- In an outdoor fuse, a coil spring presses a bronze contact leaf away from a steel wall. This pin keeps the spring in place and limits how far the leaf can follow.
- Each fuse has two such places, and one pin should suit both. That makes 6,000 a year.
- Distances are from the wall's face. With the fuse shut, the leaf's near side is at 19 mm in one place and at 17.5 mm in the other. It must be free to move at least 5 mm further out, then be held.
- Leaf: 1.2 mm thick, with a 10.5 mm hole; it swings about its root, some 65 mm from the hole, and so tilts as it moves.
- Spring: 14 mm inside, about 10 N/mm, free length up to 28.5 mm.
- Wall: 2.5 or 3 mm thick with a 5.5 mm hole, and an M5 lock nut 6.2 mm high behind it.
- Moving parts pass over the outer end with a groove 22 mm wide, whose floor is 30 mm from the wall's face.
- Rain and frost, no maintenance.

This is a shouldered screw with a flat head, and 6,000 a year suit cold heading from wire, with a rolled thread. Stainless 304 needs no coating that the leaf could rub off.

The shank is 7 mm across. It stands on the wall round the 5.5 mm hole, so the nut pulls it tight without touching the spring. In the leaf's 10.5 mm hole it leaves 1.75 mm all round, and the leaf can tilt without jamming.

The shank's length is 19 + 1.2 + 5.8 = 26 mm. That leaves 5.8 mm between leaf and head in one place and 7.3 mm in the other. But the leaf tilts and meets the head's rim first, 6.5 mm beyond the pin's axis, where it moves (65 + 6.5) / 65 = 1.1 times as far. At the axis its travel is therefore 5.3 mm and 6.6 mm, and one pin serves both. A gap of only 5 mm in the first place would give 4.5 mm, 0.5 mm short of the need.

The 13 mm head is too big for the leaf's hole and passes the 22 mm groove, 1.5 mm clear of its floor. It holds back (28.5 - 24.1) x 10 = 44 N of spring force at most.

The M5 thread is 12 mm long, for 3 mm of wall and 6.2 mm of nut. A 1.2 mm slot in the head holds the pin while the nut is turned.

The model, in OpenSCAD:

```openscad
// Guide pin.

$fn = 96;
eps = 0.01;

LEAF_T = 1.2;
GUIDE_D = 7;
GUIDE_HEAD = 13;
GUIDE_HEAD_T = 2.5;
GUIDE_THREAD = 12;
GUIDE_SLOT = 1.2;
THREAD_D = 5;  // M5
CHAMFER = 0.5;
HINGE_FITTED = 19;
FOLLOW = 5.8;  // gap between leaf and head where the leaf sits at 19 mm; it tilts, and travels 5.3 at the axis
GUIDE_LENGTH = HINGE_FITTED + LEAF_T + FOLLOW;
TOP = GUIDE_LENGTH + GUIDE_HEAD_T;

module pin() {
    difference() {
        rotate_extrude()
            polygon([
                [0, -GUIDE_THREAD],
                [THREAD_D / 2 - CHAMFER, -GUIDE_THREAD],
                [THREAD_D / 2, -GUIDE_THREAD + CHAMFER],
                [THREAD_D / 2, 0],
                [GUIDE_D / 2, 0],
                [GUIDE_D / 2, GUIDE_LENGTH],
                [GUIDE_HEAD / 2, GUIDE_LENGTH],
                [GUIDE_HEAD / 2, TOP - CHAMFER],
                [GUIDE_HEAD / 2 - CHAMFER, TOP],
                [0, TOP]
            ]);

        // screwdriver slot
        translate([-GUIDE_HEAD / 2 - eps, -GUIDE_SLOT / 2, TOP - GUIDE_SLOT])
            cube([GUIDE_HEAD + 2 * eps, GUIDE_SLOT, GUIDE_SLOT + eps]);
    }
}

pin();
```
